- Joins a leg to a skid at each lower corner of a drone's landing gear.
- Datum: where the leg's axis meets the skid's axis, 8 mm above the ground.
- Leg: tube 20 mm outside, ending 14 mm from the datum. It leans 7° sideways about the skid, and 3° along it.
- The 3° lean is forward on two legs and backward on the other two. One part for all four corners is wanted.
- Skid: level tube, 12 mm outside, which runs through from end to end.
- Worst load: a hard landing, about 280 N upward, estimated.
- Wet grass, gravel and mud.
- 480 a year.

Leg and skid cross almost at right angles, so the tee can be a turned body with one cross hole. I make it from 6061-T6 bar; the load is small for it.

The leg sits in a bore of 20.2 mm, 28 mm deep, with 0.1 mm for glue all round and a step at the bottom that stops it. The body is 23 mm across there and narrows to 16 mm toward the skid. It ends in a ball of 8 mm radius. The sideways lean turns about the skid, and a ball touches the ground in the same way at any such angle.

The skid's 12.2 mm hole passes through the ball's centre, with 1.9 mm of metal left under it. It is drilled 3° off square to take up the lean along the skid. Turned half round, the same tee fits a leg that leans the other way.

The part in CadQuery (millimetres):

```python
"""Skid tee."""

import math

import cadquery as cq

EDGE = 0.5  # lead-in chamfers
LEG_D = 20
LEG_SPLAY = 3
TEE_D, TEE_NOSE_D, TEE_SEAT, TEE_H, TEE_PLAY = 23, 16, 14, 42, 0.2
SKID_D = 12
TEE_OUTSIDE = [(TEE_NOSE_D / 2, TEE_SEAT - 6), (TEE_D / 2, TEE_SEAT - 1), (TEE_D / 2, TEE_H - EDGE), (TEE_D / 2 - EDGE, TEE_H)]
TEE_BORE = [((LEG_D + TEE_PLAY) / 2 + 0.3, TEE_H), ((LEG_D + TEE_PLAY) / 2, TEE_H - EDGE), ((LEG_D + TEE_PLAY) / 2, TEE_SEAT), (TEE_NOSE_D / 2, TEE_SEAT)]

nose_mid = TEE_NOSE_D / 2 * math.sqrt(0.5)
skid = (
    cq.Workplane("XY")
    .circle((SKID_D + TEE_PLAY) / 2)
    .extrude(TEE_D, both=True)
    .rotate((0, 0, 0), (1, 0, 0), 90 - LEG_SPLAY)
)
tee = (
    cq.Workplane("XZ")
    .moveTo(0, -TEE_NOSE_D / 2)
    .threePointArc((nose_mid, -nose_mid), (TEE_NOSE_D / 2, 0))
    .polyline([*TEE_OUTSIDE, *TEE_BORE, (TEE_NOSE_D / 2, TEE_SEAT - 2), (0, TEE_SEAT - 2)], includeCurrent=True)
    .close()
    .revolve(360, (0, 0), (0, 1))
    .cut(skid)
)

result = tee
```
